- Foot plate of the steel column that carries a 30 kg palletizing robot.
- Above: a square tube, 200 mm across with a 6 mm wall, welded on centrally.
- Below: a steel deck with eight M12 threads at (±126, 0), (0, ±126) and (±126, ±126) mm from the column's axis. Screws with Ø24 washers go in from above.
- Cabinet walls stand 208 mm from the axis on two sides, and a partition 152 mm from it on a third.
- The column tips with up to 2,500 N m in any direction when a power cut stops the arm, and a tilt at the foot shows many times over at the gripper.
- 100 are needed a year.

Strength is no issue here. The worst screw pulls about 2.5 kN, and three of them over a 26 mm lever bend the plate with about 7 MPa. What matters is that the column stands square and doesn't rock.

Welding a tube to a plate warps it. I therefore start from 25 mm S235, cut by laser, and face it to 23 mm after welding. The screw holes are opened to Ø13.5 in the same state, so they match the deck.

At 300 mm square the plate leaves 24 mm from the screw centres to its edge. It can't be wider, as it ends 2 mm short of the partition. The washers' inner edges lie 114 mm from the axis, 14 mm off the tube, which leaves room for the weld. The corners are rounded to 12 mm. There is also a Ø90 hole in the middle.

The part in OpenSCAD (millimetres):

```openscad
// Column sole.

$fn = 96;

CLEAR_12 = 13.5;
PLATE_T = 23;
SOLE_W = 300;
SOLE_BOLT = 126;
BORE = 90;
CORNER_R = 12;
eps = 0.01;

SOLE_SPOTS = [for (x = [-1, 0, 1], y = [-1, 0, 1]) if (x != 0 || y != 0) [x * SOLE_BOLT, y * SOLE_BOLT]];

module outline(width, radius) {
    offset(r = radius)
        square(width - 2 * radius, center = true);
}

module hole(d) {
    translate([0, 0, -eps])
        cylinder(d = d, h = PLATE_T + 2 * eps);
}

module sole_holes() {
    for (p = SOLE_SPOTS)
        translate(p)
            hole(CLEAR_12);
}

module column_plate(width) {
    difference() {
        linear_extrude(PLATE_T)
            outline(width, CORNER_R);
        hole(BORE);
        sole_holes();
    }
}

column_plate(SOLE_W);
```
